The carrying handle of a sewer crawler hinges on two lugs, one on each side of the hull. A single design should serve both sides.

Datum: x rearward and z up from the middle wheel's axis, y out from the hull's midplane.

- Hull side: flat at y 70 up to z 43, sloping inward above; M4 threads at x −93 and −60, z 34.
- Pivot: an M6 bolt at x −70, z 58, with a 14 mm sleeve outside and a lock nut inside.
- The handle pulls up with 141 N at y 89.
- A wheel's inner face turns at y 78, so nothing may stand proud of the lug beside it.
- A folded arm passes above, at z 70.
- Wet and often hosed down.
- 400 a year.

A flat plate reaches from the screws to the pivot, so the lug is laser-cut from 6 mm 304. It stands up past the hull's shoulder, and the slope behind it leaves room for the lock nut.

The handle pulls 16 mm outside the plate's middle. At the pivot hole 9.4 mm of width is left, and 141 × 16 / (9.4 × 6² / 6) is 40 MPa, so rough lifting has a good reserve.

The wheel leaves 2 mm beyond the plate, so the M4 heads must be sunk. The pivot isn't midway between the screws, which would make left and right pieces. Countersinking both faces avoids that: two sinks of 2.2 mm fit into 6 mm with 1.5 mm between them, and the lug simply turns over. The top ends at z 66, 4 mm below the arm.

The part in OpenSCAD (millimetres):

```openscad
// Handle lug. Both sides take the same piece, countersunk on either face.
//
// The lug is drawn lying flat: x is the brief's x, y is its z (up from the wheel's axis), and z runs through the plate from one face.

$fn = 96;

SCREW_ROW = 34;
LUG_SCREWS = [[-93, SCREW_ROW], [-60, SCREW_ROW]];
HANDLE_PIVOT = [-70, 58];
LUG_T = 6;
CLEARANCE_M4 = 4.5;
CLEARANCE_M6 = 6.6;
eps = 0.01;

function unit(v) = v / norm(v);

// Points of the arc of radius r that rounds the corner at here.
function rounded(before, here, after, r) =
    let (
        a = unit(before - here),
        b = unit(after - here),
        half = acos(a * b) / 2,
        centre = here + unit(a + b) * r / sin(half),
        from = here + a * r / tan(half) - centre,
        start = atan2(from.y, from.x),
        sweep = sign(cross(b, a)) * (180 - 2 * half),
        steps = ceil($fn * abs(sweep) / 360)
    )
    [for (i = [0 : steps]) centre + r * [cos(start + sweep * i / steps), sin(start + sweep * i / steps)]];

// A face through (u, v, r) corners, each rounded by its r.
module outline(points) {
    n = len(points);
    spots = [for (p = points) [p.x, p.y]];
    polygon([
        for (k = [0 : n - 1])
            each rounded(spots[(k + n - 1) % n], spots[k], spots[(k + 1) % n], points[k][2])
    ]);
}

module drilled(d, depth) {
    translate([0, 0, -eps])
        cylinder(d = d, h = depth + 2 * eps);
}

// A screw hole through the plate, countersunk at 90 degrees on both faces.
module countersunk(m, clearance, depth) {
    head = 1.12 * m;
    shank = clearance / 2;
    rotate_extrude()
        polygon([
            [0, -eps],
            [head + eps, -eps],
            [shank, head - shank],
            [shank, depth - (head - shank)],
            [head + eps, depth + eps],
            [0, depth + eps]
        ]);
}

px = HANDLE_PIVOT.x;
pz = HANDLE_PIVOT.y;
first = LUG_SCREWS[0].x;
last = LUG_SCREWS[1].x;
row = SCREW_ROW;

difference() {
    linear_extrude(LUG_T)
        outline([
            [first - 8, row - 8, 4],
            [last + 8, row - 8, 4],
            [last + 8, row + 8, 6],
            [px + 8, pz - 6, 10],
            [px + 8, pz + 8, 7.9],
            [px - 8, pz + 8, 7.9],
            [px - 8, pz - 6, 10],
            [first - 8, row + 8, 6]
        ]);

    translate(HANDLE_PIVOT)
        drilled(CLEARANCE_M6, LUG_T);

    for (p = LUG_SCREWS)
        translate(p)
            countersunk(4, CLEARANCE_M4, LUG_T);
}
```
